To drop 96 used pipette tips, a head pushes this part down over its nozzles; seals and springs leave 344 N of the drive's 600 N for it, and each tip holds with about 15 N until it has moved 0.6 mm. Measured from the underside of the block that it rests against when raised, and from the middle of the 8 x 12 nozzle field at 9 mm pitch, each nozzle has a shoulder 8 mm across and 3 mm deep, then a 5.41 mm shank, and the 7 mm tip collars start 21 mm down and are seated 7 mm deep. Four 5.9 mm push rods with M4 threaded ends, at 61 mm lengthwise and 28 mm crosswise, end level with the block and move 21.5 mm; the part passes a 141 x 86 mm opening, is splashed and wiped with ethanol, and is made 300 times a year.

All tips at once would need 96 x 15 = 1,440 N, and 344 N is available. So the underside steps up by 0.7 mm from column to column, from the middle to both ends. Only 16 tips resist at a time, 240 N, and they are loose after 0.6 mm, before the next group is met.

The outermost step must still push its tips 7 mm, so it lies 21 + 7 - 21.5 = 6.5 mm below the block. Five steps more make the middle 10 mm thick.

The plate is milled from aluminium 6061-T6 and anodised. A recess 3.5 mm deep in its top clears the nozzle shoulders. Bores of 6 mm pass the shanks with 0.3 mm all round and overlap each collar by 0.5 mm a side.

The middle group bends it most. At the fourth column from the middle, where 4.4 mm is left under the recess, 120 N x 29.5 mm on 36 mm of metal between the bores gives about 30 MPa. Four countersinks take the rods' M4 screws flush with the underside.

The model, in FreeCAD:

```python
"""Ejector. z = 0 is the underside of its middle; when it is raised, the block's underside is at z = 10."""

import FreeCAD as App
import Part
from FreeCAD import Vector


def grid(us, vs):
    return [(u, v) for u in us for v in vs]


def pair(a, middle=0):
    return middle - a, middle + a


def row(count, pitch, middle=0):
    return [middle + (k - (count - 1) / 2) * pitch for k in range(count)]


WELLS = [(x, y) for y in row(8, -9) for x in row(12, 9)]  # ANSI/SLAS 4, 96 wells from A1 to H12
CLEAR = {3: 3.4, 4: 4.5, 5: 5.5, 6: 6.6}
SUNK_HEAD = 2.24  # ISO 10642, in diameters
EJECTOR_L, EJECTOR_W, EJECTOR_T, EJECTOR_STEP, EJECTOR_BORE, EJECTOR_RECESS = 139, 84, 10, 0.7, 6, (111, 75, 3.5)
EJECTOR_STEPS, RECESS_R = row(5, 9, 27), 4.5  # a tip lets go within 0.6, so one group is off before the next is met
EJECTOR_RISE = len(EJECTOR_STEPS) * EJECTOR_STEP
RODS = grid(pair(61), pair(28))


def drill(points, d, depth):
    """Bores that go up from z = 0."""
    return [Part.makeCylinder(d / 2, depth, Vector(x, y, 0)) for x, y in points]


def countersink(points, level, m, depth):
    """Screw holes that go up from that level, with their heads at the bottom."""
    r, head_r = CLEAR[m] / 2, SUNK_HEAD * m / 2
    holes = []
    for x, y in points:
        base = Vector(x, y, level)
        hole = Part.makeCylinder(r, depth, base)
        holes.append(hole.fuse(Part.makeCone(head_r, r, head_r - r, base)))
    return holes


plate = Part.makeBox(EJECTOR_L, EJECTOR_W, EJECTOR_T, Vector(-EJECTOR_L / 2, -EJECTOR_W / 2, 0))

recess_l, recess_w, recess_depth = EJECTOR_RECESS
recess = Part.makeBox(recess_l, recess_w, recess_depth,
                      Vector(-recess_l / 2, -recess_w / 2, EJECTOR_T - recess_depth))
corners = [e for e in recess.Edges if e.BoundBox.ZLength > recess_depth / 2]
plate = plate.cut(recess.makeFillet(RECESS_R, corners))

for k, x in enumerate(EJECTOR_STEPS, 1):  # the steps strip 16 tips at a time
    length = EJECTOR_L / 2 - x
    for start in (-EJECTOR_L / 2, x):
        plate = plate.cut(Part.makeBox(length, EJECTOR_W, k * EJECTOR_STEP, Vector(start, -EJECTOR_W / 2, 0)))
plate = plate.removeSplitter()

plate = plate.cut(drill(WELLS, EJECTOR_BORE, EJECTOR_T))
plate = plate.cut(countersink(RODS, EJECTOR_RISE, 4, EJECTOR_T))

result = plate.removeSplitter()
Part.show(result)
```
